- Holds a backup battery on the inner side of a robot's upright connector plate.
- Battery: 30 mm wide, 52 mm high, 16 mm thick, edges rounded 3 mm, 42 g, in a soft sleeve. Its 52 mm side stands vertical. Two 2 mm leads rise from the face that looks away from the plate, 16 mm below its middle and, seen from inside the housing, 6.25 and 13.75 mm to the right.
- The plate is steel, 5 mm thick, and may be tapped. Measured from the battery's middle, a strip 20 mm wide and 45 mm up and down is free. Beside the battery, 3 mm is free on each side.
- Fitters change the battery every few years with the plate hanging open, using an ordinary hexagon key.
- Dry, closed housing. Shocks in transport, say 50 g, which is 20 N.
- One per robot, 1,500 a year.

With the long side vertical, the weight acts along it, so I run the strap that way. One leg stands below the battery and one above, and 20 N of shock goes straight into a leg.

It is a strip of 1 mm galvanised sheet, 16 mm wide, laser-cut, and bent four times into a hat and twice more for its tabs. Galvanised sheet needs no paint in a dry housing, and tumbling rounds the edges that touch the sleeve. Inside, the hat is 53 mm long for the 52 mm battery, and 16 mm high, so its top just rests on the sleeve. Sideways that light contact is no sure squeeze, so it gives no sure friction against the 20 N, and the battery could slide under a plain hat. So the crown has a tab 10 mm wide at the middle of each side, bent down 8 mm beside the battery, with 31 mm between the two. They take 1.5 mm of the 3 mm free on each side. The whole 20 N at the end of one tab, 8.5 mm from the middle of the crown's sheet, bends it with 170 N mm. That is about 100 N/mm2, and even soft sheet stands 140.

A plain crown would also lie on the nearer lead: it reaches 8 mm from the middle, and the lead begins at 5.25 mm. So that edge has an open notch 5 mm deep and 8 mm long, centred 16 mm below the middle, which leaves the lead 2.25 mm clear. The other edge has the same notch above the middle, so a fitter can put the strap on either way up.

The feet reach 42 mm from the middle, inside the free 45. Each has a 4.5 mm hole for an M4 screw, 37 mm out, so the 7 mm head sits on flat metal clear of the bend.

The part in OpenSCAD (millimetres):

```openscad
// Battery strap. The origin lies on the plate's inner face, behind the battery's middle; X points down the upright plate, and Z away from it into the housing. BATTERY_AT is the battery's place on the whole plate, and does not move the strap.

$fn = 96;
eps = 0.01;

CLEARANCE = 4.5;  // M4
STRAP = [[-42, 0], [-27, 0], [-27, 16], [27, 16], [27, 0], [42, 0]];  // middle line of the strip
STRAP_WIDE = 16;
TABS = [[-16, 7.5], [-16, 16], [16, 16], [16, 7.5]];  // middle line across the crown, from tab to tab; they hold the battery sideways
TAB_WIDE = 10;
STRAP_BOLTS = [-37, 37];  // strap screws, along X
GRIP = 1;  // thickness of the strip under the screw heads

function unit(v) = v / norm(v);
function left(v) = [-v[1], v[0]];

// Arc around a square bend from direction a to direction b, shifted to the left of the middle line.
function bend(p, a, b, radius, shift) =
    let (centre = p + radius * (b - a), r = radius - shift * cross(a, b), steps = $fn / 4)
    [for (i = [0 : steps]) centre + r * (sin(90 * i / steps) * a - cos(90 * i / steps) * b)];

// One side of the strip, from end to end.
function edge(path, radius, shift) =
    let (n = len(path), dirs = [for (i = [0 : n - 2]) unit(path[i + 1] - path[i])])
    concat(
        [path[0] + shift * left(dirs[0])],
        [for (i = [1 : n - 2]) each bend(path[i], dirs[i - 1], dirs[i], radius, shift)],
        [path[n - 1] + shift * left(dirs[n - 2])]
    );

// A strip bent square along its middle line, with an inner radius of one thickness; it lies on z = 0.
module folded(path, width, thickness) {
    upper = edge(path, 1.5 * thickness, thickness / 2);
    lower = edge(path, 1.5 * thickness, -thickness / 2);
    rotate([90, 0, 0])
        linear_extrude(height = width, center = true)
            translate([0, thickness / 2])
                polygon(concat(upper, [for (i = [len(lower) - 1 : -1 : 0]) lower[i]]));
}

// Cuts the crown's edge clear of the battery's nearer lead.
module lead_notch() {
    translate([12, 3, 15]) cube([8, 6, 3]);
}

module holes(spots, d, depth) {
    for (x = spots)
        translate([x, 0, -eps]) cylinder(d = d, h = depth + 2 * eps);
}

difference() {
    union() {
        folded(STRAP, STRAP_WIDE, GRIP);
        rotate([0, 0, 90]) folded(TABS, TAB_WIDE, GRIP);
    }
    for (turn = [0, 180])  // the strap fits either way up
        rotate([0, 0, turn]) lead_notch();
    holes(STRAP_BOLTS, CLEARANCE, GRIP);
}
```
